Two float tubes, 70 mm in diameter, run along the top of a 30 kg underwater vehicle, and their four ends are the first to hit walls and quay edges. Design the buffer for these ends. Each tube is closed by a plug with a flat face 70 mm across; from that face, on the tube's axis, stands a boss 29.8 mm in diameter and 12 mm high, with an M5 thread 13 mm deep in its top. Knocks come from ahead and from the side at up to 0.5 m/s, about 4 J, in sea water and sun. The buffer may stand at most 55 mm off the plug's face, so that the claw can reach past it. 48 are needed a year.

A buffer that hits concrete should be tough, and should neither soak up water nor weigh the float down. HDPE does this and is slightly lighter than water. It must be the black grade, since plain HDPE turns brittle in the sun and carbon black prevents that. At 48 a year it is turned from rod.

The outside continues the float: a 12 mm skirt of Ø70, then a half ball of radius 35. Nothing catches on a ledge, and the whole stands 47 mm off the plug, within the 55 allowed.

A Ø30 bore, 13 deep, slips over the boss with 0.2 mm of play. Side knocks therefore go into the boss and not into the screw. The bore is 1 mm deeper than the boss, so the skirt seats on the plug's face, and its mouth is flared to find the boss.

One M5 × 30 screw holds it. Its head lies deep in a Ø10 pocket, with its top 10.6 mm below the rim, and 11 mm of its thread are in the boss.

Knocks from ahead set this depth. If the head's top were only 0.6 mm below the rim, just 44 mm³ of plastic would stand proud of it, and even at 75 MPa, three times HDPE's yield stress, they would take up only 3.3 J. A 4 J knock would reach the steel, and a quay edge would do so sooner. The screw's seat is therefore 31 mm off the plug's face. Even at the bare yield stress, 25 MPa, 4 J crush no more than 160 mm³: a flat wall comes 1.2 mm below the rim, and a sharp square edge about 4 mm.

The model, in FreeCAD:

```python
"""Ball bumper."""

from math import cos, radians, sin, sqrt

import FreeCAD as App
import Part
from FreeCAD import Vector

FLOAT_D = 70
PLUG_BOSS_D = 30
BALL_SKIRT = 12
FLOAT_R = FLOAT_D / 2

BALL_SCREW_SEAT = BALL_SKIRT + FLOAT_R - 16  # so deep that a knock from ahead doesn't reach the screw's head


def half_section_point(diameter, z):
    """A point of the section to revolve about Z."""
    return Vector(diameter / 2, 0, z)


rim = half_section_point(10, BALL_SKIRT + sqrt(FLOAT_R**2 - 5**2))  # where the screw's hole leaves the ball
skirt_top = half_section_point(FLOAT_D, BALL_SKIRT)
middle = Vector(FLOAT_R * cos(radians(45)), 0, BALL_SKIRT + FLOAT_R * sin(radians(45)))

ball = Part.Arc(skirt_top, middle, rim).toShape()
sides = Part.makePolygon([
    rim,
    half_section_point(10, BALL_SCREW_SEAT),
    half_section_point(5.5, BALL_SCREW_SEAT),
    half_section_point(5.5, BALL_SKIRT + 1),
    half_section_point(PLUG_BOSS_D, BALL_SKIRT + 1),
    half_section_point(PLUG_BOSS_D, 1),
    half_section_point(PLUG_BOSS_D + 2, 0),
    half_section_point(FLOAT_D - 1, 0),
    half_section_point(FLOAT_D, 0.5),
    skirt_top,
])
section = Part.Face(Part.Wire([ball] + sides.Edges))

result = section.revolve(Vector(0, 0, 0), Vector(0, 0, 1), 360)
Part.show(result)
```
